The welded steel frame of a wheeled robot cabinet has two rear posts, 25 mm square, with their inner faces 135 mm apart, and it needs a cross member between them at two heights to tie them and to hold the cabinet's rear cover. At each height the cover brings a block that bears on the rear plane of the posts and has two M4 threaded inserts, 30 mm to each side of the centre line; the cover closes the back, so the screws (heads 7 mm across) must go in from the front. The lower member also supports a tray bearer, and a 100 N push on the tray can twist it by about 20 N m; we need 400 members a year for dry indoor use, all alike.

The member has to weld flush between 25 mm posts, so I saw it from the same 25 × 25 × 2 mm S235 tube, 135 mm long. If the lower one took the whole 20 N m alone, half would go to each end: 10,000 / (2 × 529 × 2) = 5 MPa of shear, which leaves plenty for the holes.

The screws come from the front, through a closed tube. The front wall therefore has two 9 mm holes that let the 7 mm heads pass, and the rear wall has two 5 mm holes for the M4 shanks. Each head then clamps on the rear wall alone, and tightening can't crush the tube. A jig drills both walls, 30 mm either side of the middle.

The part in build123d (millimetres):

```python
"""Rear rail, drawn on end: z runs along it from its middle, and y points to the front of the cabinet."""

from build123d import *

HERE = Location()
PITCH = {2: 0.4, 2.5: 0.45, 3: 0.5, 4: 0.7, 5: 0.8, 6: 1, 8: 1.25, 12: 1.75}
TUBE = 25
TUBE_WALL = 2
REAR_POST = (80, -145)
BLOCK_SCREWS = 30


def outline(points, radius=0):
    """A flat face through the corners (x, y) or (x, y, radius)."""
    with BuildSketch(mode=Mode.PRIVATE) as sketch:
        corners = [p[:2] for p in points]
        clockwise = sum(a[0] * b[1] - a[1] * b[0] for a, b in zip(corners, corners[1:] + corners[:1])) < 0
        Polygon(*(corners[::-1] if clockwise else corners), align=None)
        for p in points:
            if r := p[2] if len(p) > 2 else radius:
                fillet(sketch.vertices().sort_by_distance((*p[:2], 0))[0], r)
    return sketch.sketch.face()


def oblong(x0, x1, y0, y1, radius=0):
    return outline([(x0, y0), (x1, y0), (x1, y1), (x0, y1)], radius)


def slab(face, z0, z1, at=HERE, mode=Mode.ADD):
    """Extrudes a face from z0 to z1 of the frame at."""
    extrude(face.moved(at * Pos(0, 0, z0)), z1 - z0, dir=Plane(at).z_dir, mode=mode)


def turn(profile, at=HERE, mode=Mode.ADD):
    """Revolves a profile of (diameter, z) or (diameter, z, radius) about z of the frame at."""
    face = outline([(p[0] / 2, *p[1:]) for p in profile])
    revolve(face.moved(at * Rot(X=90)), Axis(at.position, Plane(at).z_dir), mode=mode)


def box(x0, x1, y0, y1, z0, z1, radius=0, at=HERE, mode=Mode.ADD):
    slab(oblong(x0, x1, y0, y1, radius), z0, z1, at, mode)


def sleeve(inside, outside, z0, z1):
    return [(inside, z0), (outside, z0), (outside, z1), (inside, z1)]


HOLES = []  # (kind, place, diameter, depth, blind) of every machined hole; the drilling cycles are written from it


def drill(places, d, depth, kind="drill", blind=False, tip=0.18):
    """Holes down from each place: "drill", "tap", "ream", "counterbore" or "countersink"."""
    core = d - PITCH[d] if kind == "tap" else d - 0.2 * (kind == "ream")
    full = depth + (2 * PITCH[d] if kind == "tap" else 0.6 * (kind == "ream"))
    if kind == "countersink":
        profile = [(0, 0), (d, 0), (0, -d / 2)]
    elif blind:
        profile = list(dict.fromkeys([(0, 0), (d, 0), (d, -depth), (core, -depth), (core, -full), (0, -full - tip * core)]))
    else:
        profile = sleeve(0, d, 0, -depth)
    with BuildPart(mode=Mode.PRIVATE) as tool:
        turn(profile)
    add([tool.part.moved(place) for place in places], mode=Mode.SUBTRACT)
    HOLES.extend((kind, place, d, depth, blind) for place in places)


def box_tube(wide, high, wall, z0, z1):
    box(-wide / 2, wide / 2, -high / 2, high / 2, z0, z1, 1.5 * wall)
    box(wall - wide / 2, wide / 2 - wall, wall - high / 2, high / 2 - wall, z0, z1, 0.5 * wall, mode=Mode.SUBTRACT)


def rail_holes(side):
    return [Pos(0, side * TUBE / 2, z) * Rot(X=-90 * side) for z in (-BLOCK_SCREWS, BLOCK_SCREWS)]


half = REAR_POST[0] - TUBE / 2
with BuildPart() as rail:
    box_tube(TUBE, TUBE, TUBE_WALL, -half, half)
    drill(rail_holes(1), 9, TUBE_WALL)
    drill(rail_holes(-1), 5, TUBE_WALL)

result = rail.part
```
